This piece closes the lower of two windows, 12 mm apart, in a robot's cast base and carries the socket for the cabinet cable. Datum: the socket's centre, x across and y up, seen from outside.

- Socket: size 24B bulkhead housing. Its body, 104 by 34 mm, passes through; its flange is 140 by 43 mm with four M4 screws at 130 by 32 mm.
- Window: x ±72, y −24 to +33. Four M4 threads in the casting at x ±79, y −30 and +31.5.
- A foam gasket, 1 mm thick when squeezed, lies between. Steel rings in it take the screw load.
- The next plate above starts at y = 39.5.
- An earth terminal is needed inside the window, with an M4 screw fitted from inside.
- The cable is plugged, latched and pulled by hand. Dusty workshop.
- 400 a year.

The socket needs a flat, stiff, conductive seat with threads in it. I cut it by laser from 5 mm mild steel, drill and tap it in a jig, and zinc-plate it.

The thickness comes from the threads. M4 has a 0.7 mm pitch, so 5 mm gives seven turns, and the socket goes on from outside with no loose nuts behind.

The plate is 172 by 75.5 mm. That puts its edge 7 mm outside the fixing holes and leaves a 1 mm gap to the plate above. The opening is 112 by 35 mm, which clears the socket's body but stays inside its sealed flange.

The earth thread sits at x = 20, y = 25. There it is above the flange, whose edge is at 21.5, and its washer still clears the window's edge at 33.

The part in build123d (millimetres):

```python
"""Connector plate. The origin is 45 mm above the socket's centre, on the gasket's side; y points up and z outward. EARTH_AT is seen from inside, so its x is reversed."""

import math
from collections import namedtuple
from build123d import *

LEAD_IN = 0.6
PITCH = {3: 0.5, 4: 0.7, 5: 0.8, 6: 1, 8: 1.25, 10: 1.5, 12: 1.75, 25: 1.5, 32: 1.5}
CLEAR = {3: 3.4, 4: 4.5, 5: 5.5, 6: 6.6, 8: 9, 10: 11}
GROOVE_DEPTH = 1.6
GROOVE_WIDTH = 2.7
BOX_Y = 192
PANEL_Z = 107
PANEL_WIDE = 172
PANEL_T = 5
PANEL_EDGE = 7
CONNECTOR_PANEL = (-82, -6.5)
CONNECTOR_AT, CONNECTOR_CUT, CONNECTOR_SCREWS = (0, -45), (112, 35), (130, 32)  # size 24B bulkhead housing
EARTH_AT = (-20, -20)
GASKET = 1


def up(z, x=0, y=0):
    return Plane((x, y, z), (1, 0, 0), (0, 0, 1))


def front(y, x=0, z=0):
    return Plane((x, y, z), (1, 0, 0), (0, -1, 0))


def back(y, x=0, z=0):
    return Plane((x, y, z), (-1, 0, 0), (0, 1, 0))


def corners(size, at=(0, 0)):
    return [(at[0] + i * size[0] / 2, at[1] + j * size[1] / 2) for i, j in ((1, 1), (-1, 1), (-1, -1), (1, -1))]


def seen(side, plane, spots):
    """Points of one plane in the coordinates of a parallel one."""
    return [tuple(side.to_local_coords(plane.from_local_coords((x, y, 0))))[:2] for x, y in spots]


BOX_FACE = back(BOX_Y, 0, PANEL_Z)
PANEL_FACE = BOX_FACE.offset(GASKET)
PANEL_INSIDE = front(BOX_Y + GASKET, 0, PANEL_Z)


def turned(profile, plane=Plane.XY):
    """A solid of revolution about the plane's normal, from (radius, height) points."""
    with BuildPart() as body:
        with BuildSketch(Plane.XZ):
            Polygon(*profile, align=None)
        revolve(axis=Axis.Z)
    return plane.location * body.part


def cone(d0, d1, start, end, plane=Plane.XY, at=(0, 0)):
    return plane.location * Solid.make_cone(d0 / 2, d1 / 2, end - start, Plane((*at, start)))


def prism(outline, start, end, plane=Plane.XY):
    return plane.location * Solid.extrude(Pos(0, 0, start) * outline, (0, 0, end - start))


def oblong(w, h, r, at=(0, 0)):
    with BuildSketch() as outline:
        with Locations(at):
            RectangleRounded(w, h, r)
    return outline.face()


Bore = namedtuple("Bore", "d floor top rim cored fit at", defaults=(0, None, False, False, (0, 0)))
Chamfer = namedtuple("Chamfer", "d top at", defaults=(0, (0, 0)))  # on a bore that is cut from the other side
Groove = namedtuple("Groove", "d top at")  # for an O-ring of that bore
Pocket = namedtuple("Pocket", "outline floor top rim cored", defaults=(0, None, False))
Drilled = namedtuple("Drilled", "d depth spots top kind", defaults=(0, "drill"))  # kind: drill, flat, ream, or blind (in a jig, with a 118 degree point)
Tapped = namedtuple("Tapped", "d depth spots top", defaults=(0,))


def drill_profile(d, depth, flat=False, point=140):
    return [(d / 2, -depth), (0, -depth - (0 if flat else d / 2 / math.tan(math.radians(point / 2))))]


def ring_groove(bore, z):
    return turned([(bore / 2, z - GROOVE_DEPTH), (bore / 2 + GROOVE_WIDTH, z - GROOVE_DEPTH), (bore / 2 + GROOVE_WIDTH, z), (bore / 2, z)])


def cutters(feature):
    """The metal that a feature takes away."""
    match feature:
        case Bore(d, floor, top, _, _, fit, at):
            mouth = [(d / 2, top - LEAD_IN), (d / 2 + LEAD_IN, top)] if fit else [(d / 2, top)]
            return [Pos(*at) * turned([(0, floor), (d / 2, floor), *mouth, (0, top)])]
        case Chamfer(d, top, at):
            return [cone(d - 2, d + 2 * LEAD_IN, top - LEAD_IN - 1, top, at=at)]
        case Groove(d, top, at):
            return [Pos(*at) * ring_groove(d, top)]
        case Pocket(outline, floor, top):
            return [prism(outline, floor, top)]
        case Drilled(d, depth, spots, top, kind):
            hole = turned([(0, 1), (d / 2, 1), *drill_profile(d, depth, kind == "flat", 118 if kind == "blind" else 140)])
        case Tapped(d, depth, spots, top):
            core = d - PITCH[d]
            hole = turned([(0, 1), (d / 2, 1), (d / 2, -depth), (core / 2, -depth), *drill_profile(core, depth + 2 * PITCH[d], d > 20)])
    return [Pos(x, y, top) * hole for x, y in spots]


def machine(sides):
    """Cuts the features into the part that is being built."""
    for _, plane, features in sides:
        add([plane.location * cutter for feature in features for cutter in cutters(feature)], mode=Mode.SUBTRACT, clean=False)


def panel_screws(edges):
    return corners((PANEL_WIDE - 2 * PANEL_EDGE, edges[1] - edges[0] - 2 * PANEL_EDGE), (0, sum(edges) / 2))


def panel_outline(edges):
    with BuildSketch() as outline:
        add(oblong(PANEL_WIDE, edges[1] - edges[0], 2, (0, sum(edges) / 2)))
        with Locations(panel_screws(edges)):
            Circle(CLEAR[4] / 2, mode=Mode.SUBTRACT)
    return outline.face()


def connector_plate_outline():
    with BuildSketch() as outline:
        add(panel_outline(CONNECTOR_PANEL))
        with Locations(CONNECTOR_AT):
            RectangleRounded(*CONNECTOR_CUT, 2, mode=Mode.SUBTRACT)
    return outline.face()


def connector_plate_sides():
    return [("threads", up(PANEL_T), [Tapped(4, PANEL_T + 2, corners(CONNECTOR_SCREWS, CONNECTOR_AT) + seen(PANEL_FACE, PANEL_INSIDE, [EARTH_AT]))])]


outline = connector_plate_outline()
thickness = PANEL_T
sides = connector_plate_sides()

with BuildPart() as piece:
    extrude(outline, thickness, (0, 0, 1))
    machine(sides)

result = piece.part
```
